Two lithium cells keep a robot's position encoders alive when the power is off. Design the piece that holds them on the inside of a removable steel panel; 300 a year.

Take the middle of the cell bed, on the panel's face, as datum. The cells are Ø26 × 50 mm and lie side by side along y, centred at x = ±13.3. They rest on a foam pad, 3 mm thick when free, that should be squeezed to 2 mm. The panel has two M4 threads at x = ±39. Leads leave one end of the cells at x = ±20, 20 mm above the panel, and must stay free. Fixed to the panel, cells and holder pass together through an opening of 100 mm along x and 68 mm along y. The base stands still, so the load is only vibration and handling. Cells are replaced by hand every few years.

The cells must be pressed on their foam and kept from sliding in both directions. One strip of 2 mm mild steel does all of it, laser-cut and bent six times, with no tool of its own.

The strip is 30 mm wide and bridges both cells. Its underside is 28 mm above the panel: 26 mm of cell and 2 mm of squeezed foam, so tightening the screws sets the squeeze. The sides stand 53 mm apart, 0.2 mm clear of each cell. Two feet turn outward to x = ±46 and take the M4 screws.

At each end a tab bends down 14 mm from the top's underside and leaves 1 mm to the cells. The tabs are also 30 mm wide, so they end at x = ±15 and the leads pass beside them. Over the tabs the clamp measures 56 mm, over the feet 92 mm, and it goes through the opening. Zinc plating keeps off rust.

The part in build123d (millimetres):

```python
"""Battery clamp."""

import math
from dataclasses import dataclass
from build123d import *

CUT = Mode.SUBTRACT


def polar(radius, angle, centre=(0, 0)):
    return centre[0] + radius * math.cos(math.radians(angle)), centre[1] + radius * math.sin(math.radians(angle))


def ring(pcd, count, start=0, centre=(0, 0)):
    return [polar(pcd / 2, start + 360 * k / count, centre) for k in range(count)]


def point(axis, level, spot=(0, 0)):
    """A spot is (y, z) across X, (x, z) across Y and (x, y) across Z; its level is measured along that axis."""
    return Vector({"X": (level, *spot), "Y": (spot[0], level, spot[1]), "Z": (*spot, level)}[axis[-1]])


def frame(origin, z, x):
    return Location(Plane(origin, x_dir=x, z_dir=z))


def where(place, spot):
    return (place * Pos(spot)).position


def heading(place, way):
    return where(place, way) - place.position


FLOOR = Rot(0, 0, 90)
PITCH = {3: 0.5, 4: 0.7, 5: 0.8, 6: 1, 8: 1.25, 10: 1.5, 12: 1.75}  # ISO 261
CLEARANCE = {3: 3.4, 4: 4.5, 5: 5.5, 6: 6.6, 8: 9, 10: 11, 12: 13.5}  # ISO 273
COUNTERBORE = {3: 6, 4: 8, 5: 10, 8: 15}  # DIN 974
THIN = 2
FOAM_BED = 2
BOX_HALF = 112
BOX_LOW = 19
BOX_HIGH = 255
BOX_MID = (BOX_LOW + BOX_HIGH) / 2
PANEL_AT = (232, BOX_MID)
PANEL_FACE = BOX_HALF + 7
CELL = (26, 50)  # ER26500
CELL_CLAMP_WIDTH, CELL_CLAMP_SCREW, CELL_CLAMP_END, CELL_TAB = 30, 39, 46, 14
CELL_ROOM = (CELL[0] + 0.5, CELL[1] / 2 + 1, CELL[0] + FOAM_BED)  # half width, half length, height
PANEL = FLOOR * frame(point("Y", PANEL_FACE, PANEL_AT), (0, 1, 0), (-1, 0, 0))
CELL_CLAMP = PANEL * Rot(0, 180, 90)


@dataclass
class Screws:
    """A pattern of screws. The threads start at a level of the frame's axis; its sign says on which side the heads are, a grip away."""

    name: str
    d: int
    length: float
    grip: float
    place: Location
    axis: str
    level: float
    spots: list
    kind: str = "ISO4762"

    @property
    def pitch(self):
        return 1 if self.kind in ("DIN908", "pipe") else PITCH[self.d]

    @property
    def thread(self):
        return math.ceil(self.length - self.grip + 1.5 * self.pitch)

    @property
    def drilled(self):
        return self.thread + 2 * self.pitch

    @property
    def counterbore(self):
        return COUNTERBORE[self.d]

    @property
    def out(self):
        return heading(self.place, point(self.axis, 1 if self.axis[0] == "+" else -1))

    @property
    def names(self):
        return [f"{self.name}-{k + 1}" for k in range(len(self.spots))]

    def mouths(self, piece=FLOOR):
        return [piece.inverse() * Location(Plane(where(self.place, point(self.axis, self.level, s)), z_dir=self.out)) for s in self.spots]


CELL_SCREWS = Screws("Battery clamp screw", 4, 6, THIN, CELL_CLAMP, "+Z", 0, ring(2 * CELL_CLAMP_SCREW, 2))
PLANES = {"X": Plane.YZ, "Y": Plane.XZ, "Z": Plane.XY}


def outline(points):
    """A polygon; a third number rounds that corner, or chamfers it if negative."""
    with BuildSketch() as sketch:
        Polygon(*[p[:2] for p in points], align=None)
        for x, y, size in (p for p in points if len(p) > 2 and p[2]):
            corner = sketch.vertices().sort_by_distance((x, y, 0))[0]
            if size > 0:
                fillet(corner, size)
            else:
                chamfer(corner, -size)
    return sketch.sketch


def laid(sketch, axis, level):
    return Pos(point(axis, level)) * PLANES[axis].location * sketch


def prism(sketch, axis, start, end, mode=Mode.ADD):
    extrude(laid(sketch, axis, start), amount=abs(end - start), dir=point(axis, math.copysign(1, end - start)), mode=mode)


def turned(section, axis="Z", centre=(0, 0), mode=Mode.ADD):
    """Revolves a section of (radius, level) about an axis."""
    origin, along = point(axis, 0, centre), point(axis, 1)
    radial = point(axis, 0, (0, -1) if axis == "X" else (1, 0))
    revolve(Plane(origin, x_dir=radial, z_dir=radial.cross(along)) * outline(section), Axis(origin, along), mode=mode)


def holes(section, places):
    with BuildPart() as tool:
        turned(section)
    add([place * tool.part for place in places], mode=CUT)


def cleared(screws, piece=FLOOR, counterbore=None):
    """Their clearance holes, with a counterbore (diameter, height) above the grip."""
    r = CLEARANCE[screws.d] / 2
    top = [(counterbore[0] / 2, screws.grip), (counterbore[0] / 2, screws.grip + counterbore[1]), (0, screws.grip + counterbore[1])] if counterbore else [(0, screws.grip)]
    holes([(0, 0), (r, 0), (r, screws.grip), *top], screws.mouths(piece))


side, end, top = CELL_ROOM
half = [(side, top, THIN), (side, 0, 2 * THIN), (CELL_CLAMP_END, 0), (CELL_CLAMP_END, THIN), (side + THIN, THIN, THIN), (side + THIN, top + THIN, 2 * THIN)]
with BuildPart() as clamp:
    prism(outline(half + [(-x, *rest) for x, *rest in half[::-1]]), "Y", -CELL_CLAMP_WIDTH / 2, CELL_CLAMP_WIDTH / 2)
    tab = [(end, top, THIN), (end, top - CELL_TAB), (end + THIN, top - CELL_TAB), (end + THIN, top + THIN, 2 * THIN)]
    prism(outline(tab + [(-y, *rest) for y, *rest in tab[::-1]]), "X", -CELL_CLAMP_WIDTH / 2, CELL_CLAMP_WIDTH / 2)
    cleared(CELL_SCREWS, CELL_CLAMP)

result = clamp.part
```
